We need 20,000 fronts a year for X-ray protective glasses. The front carries two glass lenses, two lead side shields and two hinges, and rests on the nose.

Datum: bridge face, mid-width, bottom of rims; y runs rearward.
- Lenses: 2.2 mm thick, 57.5 x 40.2 mm, centred at x ±37, z 22.4, on a 258 mm sphere centred at y 260, z 24. Their edge is a blunt 120 degree ridge.
- Hinge pivots: x ±67, y 24, z 31, leaning 2.7 degrees in at the top. Each leaf's tang is 1 x 5 mm, reaches 9.5 mm forward and has two 1.6 x 2.8 mm windows.
- Shields: 0.6 mm thick, y 11.75 to 28.85, z 21.65 to 40.35, 2.35 mm outside the pivot, toed out 2 degrees.
- Open temples butt at y 29, pushing forward with 67 N and pulling the hinge back equally.
- Nose flanks: through x ±5.9, y 1.5, z 20, 25 degrees from upright, splayed 25 degrees.

It is wiped with disinfectant. Our moulds release 0.25 mm of undercut.

The front has to grip glass and survive disinfectant, so I use clear copolyester, which hardly swells. It is injection moulded over both hinge leaves and drawn front to back with 1 degree of draft on its outline.

The rims are 4 mm deep and follow the lenses' sphere. Their V grooves have a 0.6 mm front lip and a 0.8 mm rear lip, too deep for the mould to release, so they are milled afterwards. The lenses snap in from ahead, against the higher lip.

A short wing runs back from each end piece to y 29 and takes the temple's push on its end. Its channel is open to the rear, so the shield slides in; a 1.1 mm slot in the end piece holds the shield's front edge.

Each tang sits in a post of 3.2 x 7 mm. Plastic fills the windows, and its four sheared faces of 4.3 mm2 carry 67 N at about 4 MPa.

At the nose, two raised rests continue the inner rims as one flat, splayed saddle.

The part in build123d (millimetres):

```python
"""Front."""

from functools import cache
from math import atan, degrees, radians, sin, sqrt, tan
from build123d import *

BROW = [(0, 40.4), (6, 40.9), (17.5, 43.7), (29, 45.8), (40, 46.5), (55, 45.5), (66, 43.3)]
CORNER, HEEL, STEP = (71.8, 41.9), (72.8, 20.9), (69.1, 19.2)  # the end piece
CORNER_R, HEEL_R = 2.4, 1.6
RIM = [STEP, (65.9, 11.1), (56.4, 3.6), (38, -0.1), (23.5, 2.3), (14, 8), (8.3, 15.5), (5, 22.2), (3.2, 25.6), (0, 26.9)]
EYE = [(8.7, 27), (9.2, 32.6), (11.8, 36.7), (18, 39.5), (29, 41.5), (42, 42), (55, 40.7), (62.2, 36.5), (65.2, 27),
       (64.3, 17.5), (59.4, 9.6), (50, 4.3), (38, 2.8), (24.5, 5.3), (15.5, 11.4), (10.5, 19.5)]
CURVE_R, CURVE_Z = 260, 24  # front and lenses lie on one sphere about this height
FRONT_EDGE_R = 1.1
FRONT_T, BACK_EDGE_R, DRAFT = 4, 0.6, 1
LENS_T = 2.2  # of lead-barium glass: 0.75 mm lead equivalent
GROOVE_AT, BEVEL, LENS_TILT = 2.1, 120, 8  # each lens faces outward by its place on the sphere
FRONT_LIP, REAR_LIP = 0.6, 0.8  # above the groove's bottom
LEAD_IN = 0.3  # chamfer round the lens opening
REST_AT, REST_LEAN = (5.9, 20), 25  # on the rim's edge, and from upright
SPLAY, SPLAY_Y, CREST_R = 25, 1.5, 4.2
REST = [(3.3, 17), (5.3, 15.5), (7.3, 12)]  # rows of y and length
REST_BACK = 3.85  # from the rim's edge to the rest's side toward the lens
REST_R, REST_FLAT = 0.45, 0.1  # radius of its crest; depth to which the saddle flattens it
PIVOT_X, PIVOT_Y, PIVOT_Z = 67, 24, 31
KNUCKLE_R, TOP_KNUCKLE, MID_KNUCKLE, LOW_KNUCKLE = 1.5, 1.2, 1.6, 2.2
KNUCKLE_ROOM = 0.15
LEAF_T = 1
LEAF_H = 5
FORK_L = 2.7
TANG_L = 9.5
WINDOWS, WINDOW = (4.6, 7.6), (1.6, 2.8)  # in the front leaf's tang, which the plastic fills
POST_W, POST_H, POST_R = 3.2, 7, 0.6
SCREW_D = 1.6
SCREW_CLEAR = 1.65
SEAM_Y = PIVOT_Y + 5
SLOT_Y, SLOT_GAP = 11.6, 1.1  # floor and width of the slot in the end piece
WING_LOW, WING_TOP = 21.5, 40.5  # the channel in the wing
SHIELD_T = 0.6  # 0.5 of lead, sealed in plastic film
GLUE = 0.2
OUTER_X = 71.8  # at the height of the pivot
TEMPLE_IN, TOE = 0.4, 2  # the inner face begins this far outside the pivot and runs outward, so that the temple thins
LAP_GAP = 0.15  # between the temple's lip and the wing
LEAN = (HEEL[0] - CORNER[0]) / (CORNER[1] - HEEL[1])  # end pieces, hinges and temples lean in at the top
SLOPE = tan(radians(DRAFT))
FLANK = tan(radians(BEVEL / 2))
TOP_Z = max(z for _, z in BROW)
LENS_AXIS = Vector(0, 1, 0).rotate(Axis.Z, LENS_TILT)
SEAT = GLUE + SHIELD_T
TEMPLE_FLOOR = TEMPLE_IN + SEAT
WING_IN = TEMPLE_FLOOR + LEAF_T + LAP_GAP
SEAT_Z, LOW_Z = MID_KNUCKLE / 2 + TOP_KNUCKLE, -MID_KNUCKLE / 2 - LOW_KNUCKLE  # along the pivot
HINGE = Location((PIVOT_X, PIVOT_Y, PIVOT_Z), (0, -degrees(atan(LEAN)), 0))
TOED = HINGE * Rot(Z=-TOE)  # at the left pivot, with y along the inner faces of wing and temple
UP = (Align.CENTER, Align.CENTER, Align.MIN)


def flip(points):
    """The points on the other side of the bridge, in reverse order."""
    return [(-x, z) for x, z in points[::-1]]


def pair(body):
    return [body, body.mirror(Plane.YZ)]


def both_sides(place, across="x"):
    """A place on the left side, and on the right for a piece that is symmetric along that axis of its own."""
    plane = Plane(place)
    origin, x, z = (Vector(-v.X, v.Y, v.Z) for v in (plane.origin, plane.x_dir, plane.z_dir))
    return place, Location(Plane(origin, -x, z) if across == "x" else Plane(origin, x, -z))


def side(offset):
    """The plane of the left shields, that far outside the pivot."""
    return Plane(TOED * Pos(offset, -PIVOT_Y, -PIVOT_Z) * Location(Plane.YZ))


def ball(depth):
    """The sphere that lies that far behind the face of the front."""
    return Solid.make_sphere(CURVE_R - depth).moved(Location((0, CURVE_R, CURVE_Z), (0, 0, 90)))


def outline(y):
    """The outline of the front at y, drawn in by the draft."""
    half = BROW + [CORNER, HEEL] + RIM
    path = [Vector(p) for p in flip(half[1:2]) + half + flip(half[-2:-1])]
    inward = [(b - a).normalized().cross(Vector(0, 0, 1)) for a, b in zip(path, path[1:])]
    half = [tuple(p + (m + n) * (y * SLOPE / (1 + m.dot(n))))[:2] for p, m, n in zip(path[1:], inward, inward[1:])]
    brow, (corner, heel), rim = half[:len(BROW)], half[len(BROW):-len(RIM)], half[-len(RIM):]
    end_piece, along = [brow[-1], corner, heel, rim[0]], Vector(corner) - Vector(brow[-1])
    with BuildSketch(Plane.XZ.offset(-y)) as sketch:
        with BuildLine():
            Spline(flip(brow[1:]) + brow, tangents=[(along.X, -along.Y), along])
            Polyline(end_piece)
            Spline(rim + flip(rim[:-1]))
            Polyline(flip(end_piece))
        make_face()
        for (_, z), radius in ((corner, CORNER_R), (heel, HEEL_R)):
            fillet([v for v in sketch.vertices() if abs(v.Y - z) < 0.001], radius - y * SLOPE)
    return sketch.sketch


def eye_points(depth, grow, back=0, axis=Vector(0, 1, 0), count=60):
    """Points round the left lens opening at that depth, moved by grow into the rim and by back along the axis."""
    eye = Edge.make_spline([(x, 0, z) for x, z in EYE], periodic=True)
    points = [Vector(p.X, CURVE_R - sqrt((CURVE_R - depth) ** 2 - p.X ** 2 - (p.Z - CURVE_Z) ** 2), p.Z)
              for p in eye.positions(k / count for k in range(count))]
    return [p + (points[(k + 1) % count] - points[k - 1]).cross(axis).normalized() * grow + axis * back for k, p in enumerate(points)]


def eye_plug(rings):
    """A body through the left lens opening."""
    rings = [[(p.X, -FRONT_T, p.Z) for p in rings[0]], *rings, [(p.X, PIVOT_Y, p.Z) for p in rings[-1]]]
    splines = [Edge.make_spline(ring, periodic=True, parameters=list(range(len(ring) + 1))) for ring in rings]
    return Solid.make_loft([Wire([spline.trim(k / 4, (k + 1) / 4) for k in range(4)]) for spline in splines], ruled=True)


def opening():
    """Lead-in, front lip, rear lip and its broken edge."""
    rear = FRONT_LIP - REAR_LIP
    return eye_plug([eye_points(*row) for row in ((-LEAD_IN, 2 * LEAD_IN), (LEAD_IN, 0), (GROOVE_AT, 0), (GROOVE_AT + LEAD_IN, rear),
                                                  (FRONT_T - LEAD_IN, rear), (FRONT_T + LEAD_IN / 2, rear + LEAD_IN))])


def bevel(height, land=0):
    """A V about the lens's axis, that high over the opening, with a land to each side of its tip."""
    return eye_plug([eye_points(GROOVE_AT, height - abs(back) / FLANK, back, LENS_AXIS) for back in sorted({-LENS_T, -land, land, LENS_T})])


def face_room():
    """The room behind the front, between its two wings."""
    with BuildPart() as room:
        Box(CURVE_R, 3 * SEAM_Y, 3 * TOP_Z)
        add(ball(FRONT_T), mode=Mode.INTERSECT)
        for place in both_sides(Location(side(WING_IN))):
            split(bisect_by=Plane(place), keep=Keep.BOTTOM)
    return room.part


def nose_room():
    """The splayed saddle: two flat flanks under a round crest."""
    with BuildPart() as room:
        lean = radians(REST_LEAN)
        for y in (0, REST[-1][0] + 1):
            grow = (y - SPLAY_Y) * tan(radians(SPLAY))
            apex = REST_AT[1] + REST_AT[0] / tan(lean) + grow / sin(lean)
            with BuildSketch(Plane.XZ.offset(-y)) as arch:
                Polygon((0, apex), (-apex * tan(lean), 0), (apex * tan(lean), 0), align=None)
                fillet(arch.vertices().sort_by(Axis.Y)[-1], CREST_R + grow)
        loft(ruled=True)
    return room.part


def nose_rest():
    """A raised pad whose flat face lies on the flank of the nose."""
    with BuildPart() as rest:
        for y, length in REST:
            face, back = (y - SPLAY_Y) * tan(radians(SPLAY)) - REST_FLAT, REST_BACK - y * SLOPE
            with BuildSketch(Plane.XZ.offset(-y)), Locations(Location(REST_AT, REST_LEAN)), Locations(((face + back) / 2, 0)):
                SlotOverall(length, back - face, rotation=90)
        loft()
        fillet(rest.faces().sort_by(Axis.Y)[-1].edges(), REST_R)
    return rest.part


def hinge_post():
    """A drafted post behind the left end piece; the wing's shield passes outside it."""
    with BuildPart() as post:
        with BuildSketch(Plane(HINGE * Pos(0, -FORK_L, (SEAT_Z + LOW_Z) / 2) * Location(Plane.XZ))):
            RectangleRounded(POST_W, POST_H, POST_R)
        extrude(amount=PIVOT_Y - FORK_L - SLOT_Y, taper=-DRAFT / 2)
    return post.part


def wing_channel():
    """The seat of the left wing's shield: a slot in the end piece, and a channel along the wing that is open to the rear."""
    with BuildPart() as channel:
        for y in (SLOT_Y, SEAM_Y + 1):
            run = y - SLOT_Y
            with BuildSketch(Plane(TOED * Pos(WING_IN + SEAT, y - PIVOT_Y, (WING_LOW + WING_TOP) / 2 - PIVOT_Z) * Location(Plane.XZ))):
                Rectangle(SLOT_GAP + run * tan(radians(TOE + DRAFT / 2)), WING_TOP - WING_LOW + run * SLOPE, align=(Align.MAX, Align.CENTER))
        loft(ruled=True)
    return channel.part


@cache
def front_moulding():
    """Rims, bridge and end pieces in one with the wings, nose rests and hinge posts."""
    with BuildPart() as front:
        loft([outline(-1), outline(SEAM_Y)], ruled=True)
        add(ball(0), mode=Mode.INTERSECT)
        fillet(front.faces().filter_by(GeomType.SPHERE)[0].edges(), FRONT_EDGE_R)
        add(face_room(), mode=Mode.SUBTRACT)
        back = front.faces().filter_by(GeomType.SPHERE).sort_by(Axis.Y)[-1]
        rims = [e for e in back.edges() if abs(e.center().Z - PIVOT_Z) > 1]
        wings = [e for face in front.faces().filter_by(GeomType.PLANE) if abs(face.normal_at().X) > 0.99 and abs(face.center().X) < OUTER_X - 1
                 for e in face.edges() if abs((e % 0.5).Y) > 0.9]
        fillet(rims + wings, BACK_EDGE_R)  # the edges toward the wearer's face
        add(pair(nose_rest()) + pair(hinge_post()))
        add([nose_room(), *pair(wing_channel())], mode=Mode.SUBTRACT)
        add(pair(opening()), mode=Mode.SUBTRACT)
        add([place * make_front_leaf() for place in both_sides(HINGE)], mode=Mode.SUBTRACT)
    return front.part


@cache
def make_front_leaf():
    """A fork, tapped in its lower knuckle, on a tang with two windows."""
    with BuildPart() as leaf:
        with BuildSketch(Plane.XY.offset(LOW_Z)):
            Circle(KNUCKLE_R)
            Rectangle(2 * KNUCKLE_R, FORK_L, align=(Align.CENTER, Align.MAX))
            Rectangle(LEAF_T, TANG_L, align=(Align.CENTER, Align.MAX))
        extrude(amount=SEAT_Z - LOW_Z)
        Box(2 * KNUCKLE_R, 2 * (KNUCKLE_R + KNUCKLE_ROOM), MID_KNUCKLE, mode=Mode.SUBTRACT)
        with BuildSketch(Plane.YZ), Locations([(-y, (SEAT_Z + LOW_Z) / 2) for y in WINDOWS]):
            RectangleRounded(*WINDOW, LEAF_T / 2)
        extrude(amount=LEAF_T, both=True, mode=Mode.SUBTRACT)
        Cylinder(SCREW_CLEAR / 2, SEAT_Z, align=UP, mode=Mode.SUBTRACT)
        Cylinder(SCREW_D / 2, 2 * LEAF_H, mode=Mode.SUBTRACT)  # tapped M1.6
    return leaf.part


with BuildPart() as front:
    add(front_moulding())
    add(pair(bevel(FRONT_LIP)), mode=Mode.SUBTRACT)

result = front.part
```
